In a robot's wrist joint a 6 mm cable bundle winds as a flat coil on a 29 mm drum that turns through 225 degrees, and this part is the floor the coil slides on. It lies in an 86 mm recess on a seat that is the datum, with M3 threads at 33 mm radius and 112.5, 202.5 and 292.5 degrees; a belt pulley's flange turns 1 mm below the datum, and the joint's cap leaves 11 mm above it. The bundle comes up from below at 0 degrees, outside 27 mm radius, and must be tied down at 38 mm radius and 67.5 degrees, where the seat has a pocket for the tie's head; 400 are needed a year.

The coil slides at every wrist movement, so the floor should be smooth and soft on the braid: acetal sheet. Of the 11 mm under the cap the bundle takes 6. I use 3 mm for the plate, which leaves 2 mm of play for the coil to slide.

The disc is 85.4 mm across, with a 30 mm hole that clears the drum by 0.5 mm all round, too little for a cable to slip through to the pulley. A 28 mm wide notch, open to the rim, lets the bundle rise from the belt side. Two slots at 67.5 degrees, on either side of 38 mm radius, take the tie.

Three M3 screws are countersunk so that no head catches the braid. The outline is laser-cut flat, and the screw holes are drilled. The laser alone would leave the notch with square edges, and the coil crosses it and slides over them at every wrist movement, so they could catch and wear the braid. The notch's upper edges are therefore milled to a 1 mm radius after the laser cut.

The part in build123d (millimetres):

```python
"""Coil guard. The floor on which the coil slides; it keeps the harness off the pulley and the belt"""

import math
from build123d import *

X, Y, Z = Vector(1, 0, 0), Vector(0, 1, 0), Vector(0, 0, 1)
CUT = Mode.SUBTRACT
SEAT_CUTTER = (50, 4)  # diameter and width of the cut that gives a screw head a flat seat behind a drafted flange
CLEARANCE = {3: 3.4, 4: 4.5, 5: 5.5, 6: 6.6, 8: 9, 10: 11}
PLANES = {"x": Plane.YZ, "y": Plane.XZ, "z": Plane.XY}


def level(axis, at):
    """The sketch plane across an axis: (y, z) across x, (x, z) across y, (x, y) across z."""
    return PLANES[axis].offset(-at if axis == "y" else at)


def on(axis, at, spots):
    return [level(axis, at).from_local_coords(tuple(spot)[:2]) for spot in spots]


def polar(radius, angle, about=(0, 0)):
    return (about[0] + radius * math.cos(math.radians(angle)), about[1] + radius * math.sin(math.radians(angle)))


def outline(*points):
    """A polygon; a third number rounds that corner."""
    if sum(a[0] * b[1] - a[1] * b[0] for a, b in zip(points, points[1:] + points[:1])) < 0:
        points = points[::-1]
    with BuildSketch() as sketch:
        Polygon(*[point[:2] for point in points], align=None)
        for u, v, radius in (point for point in points if len(point) > 2):
            fillet(sketch.vertices().sort_by_distance((u, v, 0))[0], radius)
    return sketch.sketch


def panel(u0, u1, v0, v1, radius=0):
    return outline(*[(u, v, radius) if radius else (u, v) for u, v in ((u0, v0), (u1, v0), (u1, v1), (u0, v1))])


def discs(radius, *spots):
    with BuildSketch() as sketch:
        with Locations(*(spots or [(0, 0)])):
            Circle(radius)
    return sketch.sketch


def pad(shape, axis, start, end, draft=0, mode=Mode.ADD):
    """Extrudes a sketch along an axis; with draft it narrows toward the end."""
    plane = level(axis, start)
    height = (start - end) if axis == "y" else (end - start)
    for face in shape.faces():
        face = face if face.normal_at().Z > 0 else -face
        if draft:
            solid = Solid.extrude_taper(face, Z * abs(height), draft)
            add(plane.location * (solid if height > 0 else solid.mirror(Plane.XY)), mode=mode)
        else:
            extrude(plane * face, amount=height, dir=plane.z_dir, mode=mode)


def chamfered(profile):
    """A half section (radius, level); a third number chamfers that corner."""
    points = []
    for before, point, after in zip(profile[-1:] + profile[:-1], profile, profile[1:] + profile[:1]):
        if len(point) == 2:
            points.append(point)
        else:
            for other in (before, after):
                share = point[2] / math.dist(point[:2], other[:2])
                points.append((point[0] + (other[0] - point[0]) * share, point[1] + (other[1] - point[1]) * share))
    return points


def stand(at, way, across=None):
    """The place of a piece whose z points along way and whose x points across."""
    return Location(Plane(origin=at, z_dir=way, x_dir=across if across is not None else Y if abs(Vector(way).X) > 0.5 else X))


def turn(profile, at=(0, 0, 0), way=Z, mode=Mode.ADD):
    """Revolves a half section about the line through at along way."""
    revolve(stand(at, way) * (Plane.XZ * outline(*chamfered(profile))), Axis(at, way), mode=mode)


def turned(profile):
    with BuildPart() as piece:
        turn(profile)
    return piece.part


def drilled(spots, way, d, depth, head=None, sink=0):
    return dict(kind="drill", spots=[Vector(s) for s in spots], way=way, d=d, depth=depth, head=head, sink=sink)


def cleared(spots, way, screw, thickness, head=None, sunk=False):
    return drilled(spots, way, CLEARANCE[screw], thickness + 0.5, head, 2.24 * screw if sunk else 0)


def cut_profile(cut):
    if cut["kind"] == "seat":
        return [(0, 0), (SEAT_CUTTER[0] / 2, 0), (SEAT_CUTTER[0] / 2, SEAT_CUTTER[1]), (0, SEAT_CUTTER[1])]
    if cut["kind"] == "bore":
        steps, mouth, point = list(cut["steps"]), 0.5, 0
    else:
        steps, point = [(cut["d"], cut["depth"])], 0.3 * cut["d"]
        for word in ("tap", "ream"):
            if word in cut:
                steps = [(cut[word], cut[word + "_depth"]), *steps]
        if cut["head"]:
            steps = [cut["head"], *steps]
        mouth = (cut["sink"] - steps[0][0]) / 2 if cut["sink"] else 0
    r = steps[0][0] / 2
    profile, top = [(0, 0), (r + mouth, 0)] if mouth else [(0, 0)], mouth
    for d, depth in steps:
        profile, top = profile + [(d / 2, -top), (d / 2, -depth)], depth
    return profile + [(0, -top - point)]


def machine(cuts):
    """Takes bores and holes out of the piece that is being built."""
    for cut in cuts:
        if cut["kind"] != "face":
            tool = turned(cut_profile(cut))
            add([stand(spot, cut["way"]) * tool for spot in cut["spots"]], mode=CUT)


def plate(shape, thickness, *holes):
    """A flat piece; holes: (diameter, spots)."""
    with BuildPart() as piece:
        pad(shape, "z", 0, thickness)
        for d, spots in holes:
            with Locations(*[(*spot, thickness) for spot in spots]):
                Hole(d / 2)
    return piece.part


COIL_GUARD_Y = (-111.5, -114.5)
COIL_DRUM = 29
COIL_START = (38, 67.5)
COIL_GUARD_SCREWS = [polar(33, angle) for angle in (112.5, 202.5, 292.5)]
COIL_GUARD_THICK = COIL_GUARD_Y[0] - COIL_GUARD_Y[1]
COIL_GUARD_CUTS = [cleared(on("z", COIL_GUARD_THICK, COIL_GUARD_SCREWS), Z, 3, COIL_GUARD_THICK, sunk=True)]


def coil_guard_blank():
    radius, angle = COIL_START
    slots = [Rot(0, 0, angle) * panel(*span, -2, 2, 0.5) for span in ((radius - 5, radius - 2.5), (radius + 2.5, radius + 8))]
    return plate(discs(42.7) - panel(27, 50, -14, 14, 3) - slots, COIL_GUARD_THICK, (COIL_DRUM + 1, [(0, 0)]))


with BuildPart() as guard:
    add(coil_guard_blank())
    notch = guard.edges().group_by(Axis.Z)[-1].filter_by(lambda edge: edge.center().X > 26 and abs(edge.center().Y) < 15)
    fillet(notch, 1)  # milled on the notch's upper edges, over which the coil slides
    machine(COIL_GUARD_CUTS)

result = guard.part
```
